The end of a hardened gear axle, 1.98 mm in diameter, needs a support in the glass-filled nylon roof of a servo, which would creep under the bare axle. Measured upward from the support's lower face, the axle reaches 1.9 mm in and has a 0.25 mm end chamfer, the gear below comes within 0.15 mm, and the roof allows 2.5 mm of height and 6 mm of width, with a 0.3 mm lead-in at the mouth of the hole that starts at 0.1 mm. It bears 245 N sideways at stall and a third of that for long periods, greased and indoors; 200,000 are needed a year.

The job is to spread 245 N from a thin axle into nylon. Brass turns quickly from bar and runs well on a greased hardened axle.

The outside is 4.4 mm and the length 2.1 mm. Less chamfer and lead-in, 1.6 mm bears on the nylon: 245 / (4.4 × 1.6) = 35 MPa. On the axle, 1.55 mm of length remains, which makes 245 / (1.98 × 1.55) = 80 MPa on the brass at stall and about 27 MPa at the lasting load.

The bore is 2.0 mm, a running fit of 0.02 mm. The outside is 0.03 mm oversize for its press fit and is knurled to hold in the plastic. All edges have 0.1 mm chamfers, so the bush starts straight and the axle finds its bore when the roof is lowered.

The model, in FreeCAD:

```python
"""Centre bush. Its knurl is not drawn: the plain outside, 4.43 mm, is the size over the knurl."""

import FreeCAD as App
import Part
from FreeCAD import Vector

EDGE = 0.1
BUSH_BORE = 2.0
CENTRE_BUSH = (4.4, 2.1)
BUSH_PRESS = 0.03


def half_section(*points):
    """A section to revolve about z, from (radius, z) corners."""
    corners = [Vector(r, 0, z) for r, z in points]
    return Part.Face(Part.makePolygon(corners + corners[:1]))


def chamfered_bore(d, z0, z1, edge=EDGE):
    return half_section((0, z0), (d / 2 + edge, z0), (d / 2, z0 + edge), (d / 2, z1 - edge), (d / 2 + edge, z1), (0, z1))


def make_bush(outside, length):
    bush = Part.makeCylinder((outside + BUSH_PRESS) / 2, length)
    bush = bush.makeChamfer(EDGE, [e for e in bush.Edges if isinstance(e.Curve, Part.Circle)])
    bore = chamfered_bore(BUSH_BORE, 0, length).revolve(Vector(0, 0, 0), Vector(0, 0, 1), 360)
    return bush.cut(bore)


result = make_bush(*CENTRE_BUSH)
Part.show(result)
```
